The front plate of a slide table joins the moving table to the rod that drives it, and customers bolt tools to it. Taking the table's top face and centre line as datum, the table's end is 45 mm wide and 12.8 high, with M4 threads 4.6 mm down and 17.5 each side, and 3 mm pin holes 3.3 down and 6 each side. The rod ends in an 11.8 mm face with an M5 thread, 25.8 down and 12 to one side. Tools need three M5 threads 14.8 down, 14 mm apart about the centre. The rod pushes with up to 75 N, and a crash into the end stop pulls with an estimated 1,800 N. The machine's mounting surface lies 50.3 down. Build rate is 3,000 a year.

The rod pulls well below the table, so the plate is a bracket in bending. The weakest section is the row of tool holes, 11 mm above the rod: about 43 mm wide less three 5 mm holes. At 7.5 mm thick its section modulus is 28 x 7.5² / 6 = 263 mm³, and a crash gives 1,800 x 11 / 263 = 75 MPa. Aluminium 6061-T6 carries that easily and keeps the moving mass low. A crash at the home end pushes the plate off the table instead. With the same 1,800 N it tips on its top edge, and the two M4 screws together take 1,800 x 25.5 / 4.3 = 10,700 N. Shared evenly that is 5,300 N each, but the rod is 12 mm to one side, and as the plate gives, the nearer screw may take up to (17.5 + 12) / 35 of it, 9,000 N. Even the equal share is over the 5,100 N proof load of class 8.8, so they must be black screws of class 12.9. These are good for 8,500 N and break at 10,700 N, so the nearer one may still stretch; whether they hold then is to be tested. This push also bends the plate hardest at the screws, 21.2 mm above the rod. Less two 7.5 mm counterbores and two 3 mm pin holes, 24 mm of its width is left there, so the section modulus is 24 x 7.5² / 6 = 225 mm³ and the stress 1,800 x 21.2 / 225 = 170 MPa. The alloy yields at about 240 MPa, so the plate holds if the load spreads evenly; the rod's side takes more, and the same test must show whether it stays straight.

It is milled from flat bar, since it needs counterbores in front and pin holes behind, and then anodised. The outline is as wide as the table, comes down 34.3 mm round the rod and steps up on the other side, where nothing is attached.

Two spring pins set its place on the table and two M4 screws hold it. All screw heads are sunk, so the front stays flat for tools.

CAD program (CadQuery, mm):

```python
"""End plate. X = 0 is the plane of the guide's balls, 9.9 below the table's top face, and +X is up.

Y = 0 is the table's centre line, with the rod toward +Y; Z = 0 is the face on the table, the front lies toward -Z.
"""

import cadquery as cq

CLEARANCE = {2: 2.2, 2.5: 2.9, 3: 3.4, 4: 4.5, 5: 5.5}
LEAD_IN = 0.3
ROW = 47.5  # the table's centre line, measured across from the machine's side away from the rod
ROD_AXIS = (24.5, 59.5)
COUNTERBORE_D = 9.5
BALL_PLANE = 40.4
TABLE_W = 45
TABLE_TOP = 50.3 - BALL_PLANE
TABLE_CHAMFER = 0.8
END_PLATE_T = 7.5
PLATE_SCREWS_AT = [(5.3, side * 17.5) for side in (-1, 1)]
DOWELS_AT = [(6.6, side * 6) for side in (-1, 1)]
DOWEL_D = 3
DOWEL_DEPTH = 5.5
END_PLATE_EDGE = [(21, 70), (16, 64.8), (16, 54.3), (28, 43), (28, 33), (37.5, 25)]  # height over the mounting surface and place across, measured like ROW; from the rod's side round
END_PLATE_R, M4_COUNTERBORE, M4_SINK, M5_SINK = 1, 7.5, 4.2, 5.2
TOOL_HOLES_AT = [(35.5 - BALL_PLANE, 14 * k) for k in (-1, 0, 1)]
ROD_IN_PLATE = (ROD_AXIS[0] - BALL_PLANE, ROD_AXIS[1] - ROW)


def end_plate_outline():
    side = TABLE_W / 2
    return ([(TABLE_TOP - TABLE_CHAMFER, -side), (TABLE_TOP, TABLE_CHAMFER - side), (TABLE_TOP, side - TABLE_CHAMFER), (TABLE_TOP - TABLE_CHAMFER, side)]
            + [(y - BALL_PLANE, z - ROW) for y, z in END_PLATE_EDGE])


# The inner corner of the edge has a larger radius than the others
inner_x, inner_y = END_PLATE_EDGE[3][0] - BALL_PLANE, END_PLATE_EDGE[3][1] - ROW

# Seen from the front, local y runs toward -Y
front = cq.Workplane(cq.Plane(origin=(0, 0, -END_PLATE_T), xDir=(1, 0, 0), normal=(0, 0, -1)))

plate = (
    cq.Workplane("XY")
    .polyline(end_plate_outline()).close()
    .extrude(-END_PLATE_T)
    .edges("|Z")
    .filter(lambda e: e.Center().x < 0 and abs(e.Center().y - inner_y) > 0.1)
    .fillet(END_PLATE_R)
    .edges(cq.selectors.NearestToPointSelector((inner_x, inner_y, -END_PLATE_T / 2)))
    .fillet(4.5)
    .faces("|Z").edges().chamfer(LEAD_IN)
)

plate = (
    plate.copyWorkplane(front)
    .pushPoints([(x, -y) for x, y in PLATE_SCREWS_AT])
    .cboreHole(CLEARANCE[4], M4_COUNTERBORE, M4_SINK)
    .pushPoints([(ROD_IN_PLATE[0], -ROD_IN_PLATE[1])])
    .cboreHole(CLEARANCE[5], COUNTERBORE_D, M5_SINK)
    .pushPoints([(x, -y) for x, y in TOOL_HOLES_AT])
    .cskHole(5, 5 + 2 * LEAD_IN, 90)
)

plate = (
    plate.copyWorkplane(cq.Workplane("XY"))
    .pushPoints(DOWELS_AT)
    .cskHole(DOWEL_D, DOWEL_D + 2 * LEAD_IN, 90, depth=DOWEL_DEPTH)
)

result = plate
```
